- Body of a toy car's spring strut. It guides the rod, seats the spring's upper end and holds the strut's upper eye.
- Datum: the centre of the strut's lower eye with the strut fully out; z runs up the strut.
- Steel rod, 2.5 mm, with a head 4.2 mm across and 1.5 mm high, its underside at z 33. The rod goes in from above and must travel 9 mm upward; the head also ends the outward stroke.
- Spring: 10 mm outside, 8.6 mm inside, upper end at z 45.3, 2 to 5 N.
- The upper eye, at z 61.3, is on a separate piece with a round plug, glued in from above. That plug stops the rod's upward stroke and takes the crush load.
- The spring's lower seat has a guide that rises to z 15.7, and 9 mm higher when the strut is fully in.
- No oil. Seasonal colours. Four a car, 400,000 a year.

Crush loads go from the rod's head straight into the plug, so the barrel only carries the spring and the pull of a hanging wheel. Coloured ABS is enough, moulded in one piece.

The rod is guided at two places. Below, it runs in a 2.7 mm hole, 5 mm long. Above, its head slides in a bore that starts at 4.4 mm. The step between them, at z 33, stops the head on the way out.

The bore widens upward by about half a degree. This lets the core leave the mould, lets the rod drop in, and gives the plug a taper to seat in with its glue.

Outside, the body is at most 8 mm thick, so it passes inside the 8.6 mm spring. At z 45.3 it steps out to 11 mm and forms the spring's seat. The mould parts at that step, where the gate's mark is least seen. The lower tip ends at z 28, which leaves 3.3 mm above the lower guide when the strut is fully in.

CAD program (OpenSCAD, mm):

```openscad
// Strut barrel.

$fn = 96;

SEAT_D = 11.0;
SEAT_HIGH = 45.3;
GUIDE_D = 8.0;
BARREL_LOW = 30.0;
BARREL_FLOOR = 33.0;
BARREL_TOP = 53.0;
BARREL_BORE = 4.4;
BARREL_NOSE = [5.6, 2.0];
ROD_D = 2.5;

function barrel_bore(z) = BARREL_BORE / 2 + (z - BARREL_FLOOR) * tan(0.55);

nose = BARREL_NOSE[0] / 2;
tip = BARREL_LOW - BARREL_NOSE[1];

module barrel() {
    rotate_extrude()
        polygon([
            [ROD_D / 2 + 0.1, tip],
            [nose - 0.1, tip],
            [nose, BARREL_LOW],
            [GUIDE_D / 2 - 0.8, BARREL_LOW],
            [GUIDE_D / 2 - 0.25, BARREL_LOW + 0.6],
            [GUIDE_D / 2, SEAT_HIGH],
            [SEAT_D / 2, SEAT_HIGH],
            [SEAT_D / 2 - 0.3, BARREL_TOP],
            [barrel_bore(BARREL_TOP), BARREL_TOP],
            [barrel_bore(BARREL_FLOOR), BARREL_FLOOR],
            [ROD_D / 2 + 0.1, BARREL_FLOOR]
        ]);
}

barrel();
```
